The box head of a tin robot is made of two shells. Another piece forms the face and both cheeks; this one closes the rest and ties the head to the body. Sizes are from the middle of the head's underside.

- The closed head is 25 mm wide, 20 deep and 31 high, in sheet of 0.23.
- The face piece has two tabs at its top edge, 5.6 either side of the middle, and two at the rear edge of each cheek, 8 and 25 up. All are 3.2 wide and turn over this piece.
- The face has a slot 3.7 wide and 1.1 high, its middle 1.4 up, to hold the chin.
- Below is a neck 2.75 high, then a cap of 0.23 sheet. Both have slots of 0.46 × 3.5 at 6 left and right of the middle.
- No fastener may show, and loose parts cost too much.
- Yearly need: 20,000.

Back, crown and underside are one strip of 0.23 mm tinned steel, blanked and folded to a U, so the print goes on flat and the head has only two shells.

Flanges 17 mm long turn 2.5 mm over the outside of the cheeks at crown and underside and keep these from spreading. Notches in the rear corners and in the crown's front edge take the face's six tabs.

The head is tied down by its own sheet. Two long tabs are cut out of the underside and bent down at 6 mm from the middle. They pass through neck and cap and fold beneath, where nobody sees them, so no screw or rivet is needed.

At the front a chin tab, 3.2 mm wide, turns up and hooks into the face's slot.

The part in build123d (millimetres):

```python
"""Head back. Back, crown and underside."""

from math import pi
from build123d import *

TIN = 0.23  # tinplate of the shells
BEND_R = TIN
TAB_R = TIN / 2
TAB_W = 3.2
TAB_L = 2.2
TAB_CORNER_R = 1
TAB_PLAY = 0.15
SLOT_L = TAB_W + 2 * TAB_PLAY
FLAP_CORNER_R = 1
NECK_H = 2.75
NECK_TAB_X = 6
HEAD_W = 25
HEAD_D = 20
HEAD_H = 31
HEAD_CORNER_R = 1
HEAD_FLANGE = (17, 2.5)
CROWN_TAB_X = 5.6
BACK_TAB_Z = (8, 25)
CHIN_SLOT = (3.7, 1.1, 1.4)  # wide, high, height of its middle
CHIN_HOOK = 1.2
X, Y, Z = Vector(1, 0, 0), Vector(0, 1, 0), Vector(0, 0, 1)
SIDES = (1, -1)


def flap(root, heading, toward, width, path, t=TIN, r=BEND_R, corner=0.0):
    """A strip that leaves a sheet's edge at root, in the middle of its thickness. path: a straight, an angle, a straight and so on."""
    plane = Plane(origin=root, x_dir=heading, z_dir=toward)
    with BuildPart() as strip:
        for k, step in enumerate(path):
            if k % 2:
                way = 1 if step > 0 else -1
                axis = Axis(plane.origin + plane.z_dir * way * (r + t / 2), plane.y_dir * -way)
                with BuildSketch(Plane(plane.origin, plane.y_dir, plane.x_dir)):
                    Rectangle(width, t)
                revolve(axis=axis, revolution_arc=abs(step))
                arm, heading, toward = (v.rotate(axis, abs(step)) for v in (plane.origin - axis.position, plane.x_dir, plane.z_dir))
                plane = Plane(axis.position + arm, heading, toward)
            elif step > 1e-6:
                with BuildSketch(plane) as land:
                    Rectangle(step, width, align=(Align.MIN, Align.CENTER))
                    if corner and k == len(path) - 1:
                        fillet(land.vertices().group_by(Axis.X)[-1], corner)
                extrude(amount=t / 2, both=True)
                plane = Plane(plane.origin + plane.x_dir * step, plane.x_dir, plane.z_dir)
    return strip.part


def tab_path(rise, folded, length=TAB_L, t=TIN):
    """Through what the tab holds, then flat over it; straight as it leaves the press."""
    return [rise - t / 2, 90, length] if folded else [rise - t / 2 + pi / 2 * t + length]


folded = True

corner, notch = BEND_R + TIN, 2 * (TIN + TAB_R)
neck_tab = tab_path(NECK_H + TIN - TAB_R, folded)
with BuildPart() as back:
    with Locations((0, (HEAD_D - TIN) / 2, HEAD_H / 2)):
        Box(HEAD_W, TIN, HEAD_H - 2 * corner)
    for s in SIDES:
        add(flap((0, (HEAD_D - TIN) / 2, HEAD_H / 2 + s * (HEAD_H / 2 - corner)), Z * s, -Y, HEAD_W, [0, 90, HEAD_D - corner], corner=HEAD_CORNER_R))
        for x in SIDES:
            add(flap((x * HEAD_W / 2, 0, HEAD_H / 2 + s * (HEAD_H - TIN) / 2), X * x, Z * -s, HEAD_FLANGE[0], [0, 90, HEAD_FLANGE[1]], r=TAB_R, corner=FLAP_CORNER_R))
    for s in SIDES:
        with Locations(*[(s * HEAD_W / 2, HEAD_D / 2, z) for z in BACK_TAB_Z]):
            Box(notch, 1, SLOT_L, mode=Mode.SUBTRACT)
        with Locations((s * CROWN_TAB_X, -HEAD_D / 2, HEAD_H)):
            Box(SLOT_L, notch, 1, mode=Mode.SUBTRACT)
    # Two long tabs, cut out of the underside, pass through neck and cap
    Box(2 * (NECK_TAB_X + TIN), TAB_W + 4 * TIN, 1, mode=Mode.SUBTRACT)
    for s in SIDES:
        with Locations((s * (NECK_TAB_X + TIN), 0, 0)):
            Box(2 * TIN, TAB_W + 4 * TIN, 1, mode=Mode.SUBTRACT)
        add(flap((s * (NECK_TAB_X + 2 * TIN), 0, TIN / 2), X * -s, -Z, TAB_W, [TIN, 90, *neck_tab], r=TAB_R, corner=TAB_CORNER_R))
    # The chin tab turns up and hooks into the slot under the mouth
    rise = CHIN_SLOT[2] - CHIN_SLOT[1] / 2 - TIN - 2 * TAB_R
    hook = [0, 90, rise, 90, CHIN_HOOK] if folded else [pi * TIN + rise + CHIN_HOOK]
    add(flap((0, -HEAD_D / 2, TIN / 2), -Y, Z, TAB_W, hook, r=TAB_R, corner=FLAP_CORNER_R))

result = back.part
```
